We need the end cover of a strain-wave reducer in a robot's wrist. It closes the grease room and carries the input shaft, which turns at up to 4,150 rpm.

Take the back face of the reducer's case as zero, outward positive. The case is 104 mm across with a 65 mm bore. Ten M4 screws on a 95 circle pass through your part and the case into the forearm. Inside, the 61 mm wave generator ends at −8, and its 17 mm hub reaches −3.5. Outside, a belt pulley starts at 13.

The shaft runs in a 6001 bearing (12 × 28 × 8) whose inner ring lies from −3.5 to 4.5. Beyond it the shaft is 15 mm thick, for a 15 × 24 × 7 lip seal. The shaft's inner end runs in a second bearing, centred at −47. The wave generator pushes along the shaft with up to 230 N, either way, and the belt pulls sideways with about the same. No grease may reach the belt. 400 a year.

Bearing, seal and pilot have to share one axis, so this is a turned part, in 6061-T6 bar. The flange is 104 across and 5 thick, with ten 4.5 mm holes, and a 64.95 spigot centres it in the case.

The bearing needs more length than the flange gives, so a 36 mm collar reaches in to −7 and out to 12. That leaves 1 mm to the wave generator and 1 mm to the pulley.

Thrust comes from both sides, so the outer ring is trapped. It sits in a 27.985 bore against a shoulder at 4.5, and a circlip in a 29.4 groove holds its inner side. The collar still has 3.3 mm of wall round that groove. The slight press in the bore keeps the ring from creeping in the softer aluminium.

The shoulder continues as a 24 mm bore for the lip seal, with a chamfered mouth so that the seal presses in undamaged.

The spigot has clearance and the flange has no O-ring, so the flange goes on with a bead of liquid sealant, laid unbroken between the spigot and the screws. Without it, grease would creep out to the belt.

CAD program (CadQuery, mm):

```python
"""End cover of the wrist's reducer. z points outward, and the back face of the reducer's case, the brief's zero, lies at z = 111."""

import cadquery as cq

SNUG = 0.015  # interference of a small bearing in an aluminium housing
PLAY = 0.05  # clearance of a spigot
A5_SEAT = 104
A5_OD = 104
A5_FLANGE = 7
A5_BEARINGS = (61, 107.5)

A5_BACK = A5_SEAT + A5_FLANGE
A5_COLLAR = A5_BEARINGS[1] + 8  # the cover's bearing is held both ways, and takes the wave generator's thrust
A5_COVER = [(29, 104), (36, 104), (36, 108), (64, 108), (65 - PLAY, 108.5), (65 - PLAY, A5_BACK), (A5_OD, A5_BACK), (A5_OD, 116), (36, 116), (36, 123), (25, 123), (24, 122), (24, A5_COLLAR),
            (28 - SNUG, A5_COLLAR), (28 - SNUG, 104.5)]

cover = (
    cq.Workplane("XZ")
    .polyline([(d / 2, z) for d, z in A5_COVER])
    .close()
    .revolve(360, (0, 0), (0, 1))
)

groove = cq.Workplane("XY", origin=(0, 0, A5_BEARINGS[1] - 1.3)).circle(29.4 / 2).extrude(1.3)  # DIN 472, 28

screws = (
    cq.Workplane("XY", origin=(0, 0, A5_BACK))
    .polarArray(95 / 2, 0, 360, 10)
    .circle(4.5 / 2)
    .extrude(116 - A5_BACK)
)

result = cover.cut(groove).cut(screws)
```
